Seals a motor's power cable cap to the flat top of the motor, and the cable to the cap. The origin is on the flat, midway between the cap's screws, with forward positive.

- Cap recess: 1.2 mm deep, from −14.8 to 12 mm along and ±12.9 mm across, with cut rear corners.
- Four feet, 2 mm in radius, fill the recess's corners round the screws at ±9.4 mm along, ±10.3 mm across.
- Openings to enclose: a wire slot 4.5 mm long and 12 mm across, centred at −10.8 mm, and an earth terminal near −3.8 mm.
- Cable: 7 mm in diameter, its centre 6 mm above the flat, leaving forward.
- Ferrule crimped on the cable: 9.2 mm across flats, one corner down to 0.9 mm above the flat, held by the cap between 5.4 and 8.2 mm.
- The cap has an arch over the cable, 4.45 mm in radius from its centre, with legs leaning out 8°, ahead of 9.2 mm.
- Water jets, oil mist, up to 100 °C.
- 20,000 a year; replaceable with the cable.

The cable's underside is 2.5 mm above the flat, so a flat gasket can't reach it. I mould the gasket and an upright eye in one piece, which leaves no joint between them. NBR stands oil; 100 °C is about its limit, so there is no thermal reserve.

The sheet is 1.5 mm thick and is pressed to 1.2 mm, a fifth. Its outline stays 0.2 mm inside the recess and clear of the feet, since squeezed rubber needs somewhere to go. One window, from −12.9 to 8.2 mm and 12.4 mm wide, frees the wires, the earth terminal and the ferrule, whose lowest corner lies below the sheet's top.

The eye has a 7 mm bore and a 1.2 mm wall, and is 2.5 mm long. It is threaded on the cable before the cap goes on. Its outside is 4.7 mm in radius, 0.25 mm more than the cap's arch, so closing the cap squeezes it round the cable. Its legs lean 8° to match, and the cap wedges them as it comes down.

The part in FreeCAD (millimetres):

```python
"""Power gasket."""

from math import cos, radians, sin, tan
import FreeCAD as App
import Part
from FreeCAD import Vector


class Cap:
    def __init__(self, screws, base, lead, window):
        self.screws = screws
        self.base = base
        self.lead = lead
        self.window = window


POWER_CAP = Cap((9.4, 10.3), (-15.6, -10.9, 12.8, 7.5, 13.7), 7, (-12.9, 8.2, 6.2))
ENCODER_CAP = Cap((5.3, 8.2), (-8, -8, 8, 10.8, 10.8), 6, (-3.3, 3.3, 4.5))
CAP_RIM = 0.8
CAP_FOOT_R, LEAD_Z = 2, 6
GASKET_T, GASKET_ROOM, GASKET_PLAY = 1.5, 1.2, 0.2  # free and squeezed
EYE_WALL = 1.2
EYE_L = 2.5
EYE_LEAN = 8


def slope(angle):
    return tan(radians(angle))


def polar(r, angle):
    return r * cos(radians(angle)), r * sin(radians(angle))


def round_corners(plate, r):
    """Round the upright edges of a flat plate."""
    return plate.makeFillet(r, [e for e in plate.Edges if e.BoundBox.ZLength > 0.1])


def rounded_plate(x, y, length, width, height, r):
    """A plate with rounded corners, centred on x, y and standing on z = 0."""
    plate = Part.makeBox(length, width, height, Vector(x - length / 2, y - width / 2, 0))
    return round_corners(plate, r)


def cap_plan(sizes, r, inset, height):
    """Plate on the plan of a cap's base: a rectangle, with cut rear corners where the sizes have them."""
    rear, cut, front, rear_half, half = sizes
    side = [(front, half), (cut, half), (rear, rear_half)] if cut > rear else [(front, half), (rear, half)]
    points = [Vector(x, y, 0) for x, y in side + [(x, -y) for x, y in reversed(side)]]
    plan = Part.Face(Part.makePolygon(points + points[:1]))
    plan = plan.makeOffset2D(-inset, join=2)
    return round_corners(plan.extrude(Vector(0, 0, height)), r)


def cap_corners(cap, r, height):
    """The four corners of a cap's plan that lie within r of its screws, or beyond them."""
    size = 20
    x = cap.screws[0] - r + size / 2
    y = cap.screws[1] - r + size / 2
    return [rounded_plate(i * x, j * y, size, size, height, r) for i in (-1, 1) for j in (-1, 1)]


def gasket_plan(cap, gap, height):
    """The recess under a cap: inside its rim and clear of its four feet; gap leaves the gasket room to bulge."""
    plan = cap_plan(cap.base, 0.6, CAP_RIM + gap, height)
    return plan.cut(cap_corners(cap, CAP_FOOT_R + gap, height))


def anchorage(cap):
    """Along a lying lead: the back of the gasket's eye."""
    return cap.base[2] - CAP_RIM - GASKET_PLAY - EYE_L


def arch(r, lean, x, bottom):
    """Across a lying lead at x: a half round over the lead, on two legs that lean and end at the height bottom."""
    y, z = polar(r, lean)
    foot = y + (LEAD_Z + z - bottom) * slope(lean)
    right, left = Vector(x, y, LEAD_Z + z), Vector(x, -y, LEAD_Z + z)
    top = Part.Arc(right, Vector(x, 0, LEAD_Z + r), left).toShape()
    legs = Part.makePolygon([left, Vector(x, -foot, bottom), Vector(x, foot, bottom), right])
    return Part.Face(Part.Wire([top] + legs.Edges))


def gasket_outline(cap, height):
    rear, front, half = cap.window
    window = rounded_plate((rear + front) / 2, 0, front - rear, 2 * half, height, 3 if cap is ENCODER_CAP else 2)
    return gasket_plan(cap, GASKET_PLAY, height).cut(window)


cap = POWER_CAP

part = gasket_outline(cap, GASKET_T)
if cap is not ENCODER_CAP:
    eye = anchorage(cap)
    ring = arch(cap.lead / 2 + EYE_WALL, EYE_LEAN, eye, GASKET_ROOM).extrude(Vector(EYE_L, 0, 0))
    ring = ring.cut(Part.makeCylinder(cap.lead / 2, EYE_L, Vector(eye, 0, LEAD_Z), Vector(1, 0, 0)))
    part = part.fuse(ring)

result = part.removeSplitter()
Part.show(result)
```
